A load port opens closed wafer pods into a wafer tool. The pod docks against a frame round the port door; this part is one half of that frame, left or right. 600 are needed a year, two per port.

Datum: door centre (x, z) and the port's rear mounting face.
- It lies in a rebate 440.2 x 416.2 mm, corners R10, 6 mm deep, in the rear of a 12 mm plate. The plate's window is 404 mm wide, from z -176.5 to 175.5.
- Nothing may stand behind the mounting face.
- The door, 365 x 307 mm with R18 corners, withdraws rearward through the frame without touching. The gap may be 2 mm at most.
- A vertical light beam, 1.5 mm wide, runs at x 0, 4.25 mm in front of the mounting face, and must pass above and below the door.
- The dock drive can push the pod rearward with 99 N.
- Class 1 air at 0.1 micron, 10 to 40 °C, wiped with diluted isopropanol.

The frame has to surround the door closely, yet let a beam through at top and bottom. Each half therefore ends 2.5 mm from the centre line, which leaves a 5 mm gap for the 1.5 mm beam. The half is symmetrical about its level centre line, so the same part turned by 180 degrees makes the other side.

It is milled from 6061-T6 and anodised, which gives the wafer side a hard surface that can be wiped. The 6 mm thickness fills the rebate flush. The opening, 369 x 311 mm with R20 corners over the two halves, keeps 2 mm all round the door; its front edge has a 1 mm chamfer.

Seven M4 screws enter from the rear, countersunk so that no head passes the mounting face. They also hold the frame against the pod's push. If all 99 N met 40 mm of the edge, 38.5 mm from the screws, the strip beside a 9.4 mm countersink would see 99 x 38.5 / (30.6 x 6² / 6) = 21 MPa.

The part in CadQuery (millimetres):

```python
"""Frame half. The face that the pod's rim docks to (SEMI E62)."""

import cadquery as cq


def both(size, about=0):
    return (about - size, about + size)


def grid(us, vs):
    return [(u, v) for u in us for v in vs]


def row(count, pitch, about=0):
    return [about + (k - (count - 1) / 2) * pitch for k in range(count)]


CLEAR = {2: 2.4, 3: 3.4, 4: 4.5, 5: 5.5, 6: 6.6, 8: 9}
COUNTERSINK = {3: 7, 4: 9.4}
FRAME_W, FRAME_H, FRAME_T, FRAME_R, BEAM_GAP = 440, 416, 6, 10, 5
FRAME_SCREWS = grid([40, 150], both(194)) + grid([212], row(3, 120))  # from the door's middle
DOOR_W = 365
DOOR_H = 307
DOOR_R = 18
DOOR_GAP = 2


def plate(w, h, r):
    """An upright plate with rounded corners, from y = 0 toward the front."""
    return cq.Workplane("XZ").rect(w, h).extrude(FRAME_T).edges("|Y").fillet(r)


opening_w = DOOR_W + 2 * DOOR_GAP
opening_h = DOOR_H + 2 * DOOR_GAP

# The opening's front edge is chamfered
frame = (
    plate(FRAME_W, FRAME_H, FRAME_R)
    .cut(plate(opening_w, opening_h, DOOR_R + DOOR_GAP))
    .faces("<Y")
    .edges(
        cq.selectors.BoxSelector(
            (-opening_w / 2 - 1, -FRAME_T - 1, -opening_h / 2 - 1),
            (opening_w / 2 + 1, -FRAME_T + 1, opening_h / 2 + 1),
        )
    )
    .chamfer(1)
)

# One half, clear of the beam gap
half = cq.Workplane("XY", origin=(BEAM_GAP / 2, 0, 0)).box(
    FRAME_W, FRAME_W, FRAME_W, centered=(False, True, True)
)
frame = frame.intersect(half)

# Screws, countersunk from the back
result = (
    frame.copyWorkplane(cq.Workplane("ZX"))
    .pushPoints([(z, x) for x, z in FRAME_SCREWS])
    .cskHole(CLEAR[4], COUNTERSINK[4], 90)
)
```
